After each spin, two coil springs raise a toy robot's turning foot; this part passes their push to it. Heights are in mm above the floor, and the foot's axis is the origin.

- Foot: ABS, skirt radius 20, with a toothed flange out to 23.2 whose underside is at 15. It turns at 28 rpm and moves down 5.
- Guides: two fixed ABS posts at x ±27.9, y 0, tapering from 2.6 mm at 23.7 to 2.2 at 7.6.
- Springs: round the posts, 5.7 outside and 5.0 inside, standing on the base at 8.4 and 12.4 long when the foot is up. Each pushes 0.2 to 0.55 N.
- The base has a round recess at each post, 10.4 wide at 10.5 and 9.5 at 8.4.
- A pinion up to 12.4 wide stands 27.2 from the origin, at 55° from x.
- Gearbox underside: 23.7.

Quantity: 200,000 a year.

The foot turns on this part all the time, so it is acetal, which slides well on ABS. It is moulded in one piece.

A flat ring, radius 20.3 to 23.2, lies under the foot's flange. Height is tight: from 15 the flange drops to 10, and the base is at 8.4. The ring is 1.4 mm thick and stops 0.2 above the base. It is cut open round the pinion with a 9 mm radius.

Two ears carry cups that stand over the springs, with their roofs at 20.8 mm. That gives each spring its 12.4 mm length although the ring lies low. The cups are 8.8 mm across and pass into the base's recesses at full stroke.

Inside each cup a sleeve runs on the post for 8.5 mm. Its bore tapers from 2.85 to 2.67 mm, wider than the post everywhere. With 0.3 to 0.4 mm of play, the guides alone would let the ring tip by 2 to 2.7°. The foot's flange keeps it level: the springs press the ring flat against it, also when they differ a little.

The part in FreeCAD (millimetres):

```python
"""Lifter."""

import math
import FreeCAD as App
import Part
from FreeCAD import Vector


def polar(centre, distance, angle):
    return centre[0] + distance * math.cos(math.radians(angle)), centre[1] + distance * math.sin(math.radians(angle))


def pair(*places):
    """Each place, and its mirror image across the centre line."""
    return [(way * x, z) for x, z in places for way in ((1, -1) if x else (1,))]


THIN = 1.3  # inner mouldings
DRAFT = 1
FINE = 0.6  # draft in bores and on guides
COARSE_M = 0.8
FOOT_PINION = 12
FOOT_TEETH = 56
SHAFT_LEAD = 0.3
SPIN_WAY, SPIN_CENTRES = 55, COARSE_M * (FOOT_PINION + FOOT_TEETH) / 2
FOOT_R = 20
FOOT_TEETH_Z = 15
LIFTER_FOOT, LIFTER_ROOF, LIFTER_X, LIFTER_CUP, LIFTER_BORE = 13.6, 20.8, 27.9, 6.7, 2.85


def slope(angle):
    return math.tan(math.radians(angle))


def pins(places, d, start, end, draft=DRAFT):
    """Round features, d across at start and narrowing toward end."""
    high = abs(end - start)
    return [Part.makeCone(d / 2, d / 2 - high * slope(draft), high, Vector(*at, start), Vector(0, 0, end - start)) for at in places]


def holes(places, d, start, end, draft, lead=SHAFT_LEAD):
    """Holes with a lead-in at start."""
    return [hole.fuse(mouth) for hole, mouth in zip(pins(places, d, start, end, draft), pins(places, d + 2 * lead, start, start + math.copysign(lead + 0.15, end - start), 45))]


ears = pair((LIFTER_X, 0))
high = FOOT_TEETH_Z - LIFTER_FOOT
base = Vector(0, 0, LIFTER_FOOT)

lifter = Part.makeCylinder(FOOT_R + 3.2, high, base)
lifter = lifter.fuse(Part.makeBox(2 * LIFTER_X, 6.6, high, Vector(-LIFTER_X, -3.3, LIFTER_FOOT)))
# the seam of the inner wall lies in the opening
inner = Part.makeCylinder(FOOT_R + 0.3, high, base).rotated(Vector(0, 0, 0), Vector(0, 0, 1), SPIN_WAY)
lifter = lifter.cut(inner)
lifter = lifter.cut(Part.makeCylinder(9, high, Vector(*polar((0, 0), SPIN_CENTRES, SPIN_WAY), LIFTER_FOOT)))  # open at the spin pinion

lifter = lifter.fuse(pins(ears, LIFTER_CUP + 2.1, LIFTER_FOOT, LIFTER_ROOF + THIN))  # cups over the springs
lifter = lifter.cut(pins(ears, LIFTER_CUP, LIFTER_FOOT, LIFTER_ROOF))
lifter = lifter.fuse(pins(ears, 4.7, LIFTER_ROOF, LIFTER_FOOT, FINE))
lifter = lifter.cut(holes(ears, LIFTER_BORE, LIFTER_ROOF + THIN, LIFTER_FOOT, FINE))

result = lifter.removeSplitter()
Part.show(result)
```
